Design the central plate of the knuckle that leans a grader's front wheel. Everything is measured from its 60 mm fore-and-aft lean pin, which must be held fast in it.

- Outboard, two jaws for the steering pin are welded to a vertical face 60 mm out, at heights of -154 to -78 mm and 76 to 152 mm.
- In front, a 30 mm boss plate is welded on round the pin.
- Above, two upright plates start from the web's faces and carry a link pin 263 mm up. A cylinder eye of 44 mm radius swings round that pin, between the uprights.
- Inboard, a stop on the beam, 70 mm in and 137 mm up, must meet the web at 18° of lean.
- A steering stop strikes the rear face 25 to 57 mm out and 61 to 73 mm up.

The link pin can push sideways with 80 kN. Quantity: 600 a year, for outdoor work.

The worst bending comes from the link pin, just above the upper jaw: 80 kN x 111 mm = 8.9 kN m. With 38.1 mm S355 plate, 84 mm wide there, the stress is 199 MPa against a yield of 345. The thickness also sets the gap between the uprights.

The plate is plasma cut. Its outer edge is straight, 60 mm from the pin, and runs 366 mm from the lower jaw's foot to the top, so both jaws sit on one face. The top ends at 212 mm, just under the cylinder's eye. The inner edge is a flat 24 mm inboard, which lands on the beam's stop at 18°.

Round the pin the web swells to a radius of 56 mm, leaving 26 mm of steel. The 60 mm hole is bored after welding, for a press fit. A tapped M16 hole from the outer edge takes a set screw that locks the pin.

The part in FreeCAD (millimetres):

```python
"""Knuckle web."""

from math import cos, radians, sin

import FreeCAD as App
import Part
from FreeCAD import Vector

T38 = 38.1
THRUST_T = 3
PACK_T, FLOAT = 1.21, 0.06  # between the jaws: a hard washer with its shims at each end of the wheel's spindle, and the play left in all
THRUST = THRUST_T + PACK_T
WEB_IN, WEB_OUT, WEB_TOP, WEB_R = -24, 60, 212, 56
WEB_HEEL = ((-14, -80, 40), (4, -130, 20), (45, -154, 20))
HUB_Z = 10
JAW_H = 76
LEAN_SEAT = 60  # the lean pin is pressed into its knuckle
SET_SCREW = 16
BODY_UP = 62
BODY_DOWN = 84
JAW_Z = (HUB_Z - BODY_DOWN - THRUST - FLOAT - JAW_H / 2, HUB_Z + BODY_UP + THRUST + JAW_H / 2)


def polar(r, angle):
    return r * cos(radians(angle)), r * sin(radians(angle))


def outline(*corners):
    """A plate from corners (x, y) or (x, y, radius)."""
    points = [Vector(c[0], c[1], -T38 / 2) for c in corners]
    plate = Part.Face(Part.makePolygon(points + points[:1])).extrude(Vector(0, 0, T38))
    for x, y, size in (c for c in corners if len(c) == 3):
        corner = Vector(x, y, 0)
        edge = min(plate.Edges, key=lambda e: e.CenterOfMass.distanceToPoint(corner))
        plate = plate.makeFillet(size, [edge])
    return plate


heel = JAW_Z[0] - JAW_H / 2
web = outline(
    (WEB_OUT, heel),
    (WEB_OUT, WEB_TOP),
    (WEB_IN, WEB_TOP),
    (WEB_IN, 66, 20),
    polar(WEB_R, 130),
    polar(WEB_R, 215),
    *WEB_HEEL,
)
web = web.fuse(Part.makeCylinder(WEB_R, T38, Vector(0, 0, -T38 / 2))).removeSplitter()
web = web.cut(Part.makeCylinder(LEAN_SEAT / 2, 2 * T38, Vector(0, 0, -T38)))
web = web.cut(Part.makeCylinder(SET_SCREW / 2, WEB_OUT, Vector(0, 0, 0), Vector(1, 0, 0)))

result = web.removeSplitter()
Part.show(result)
```
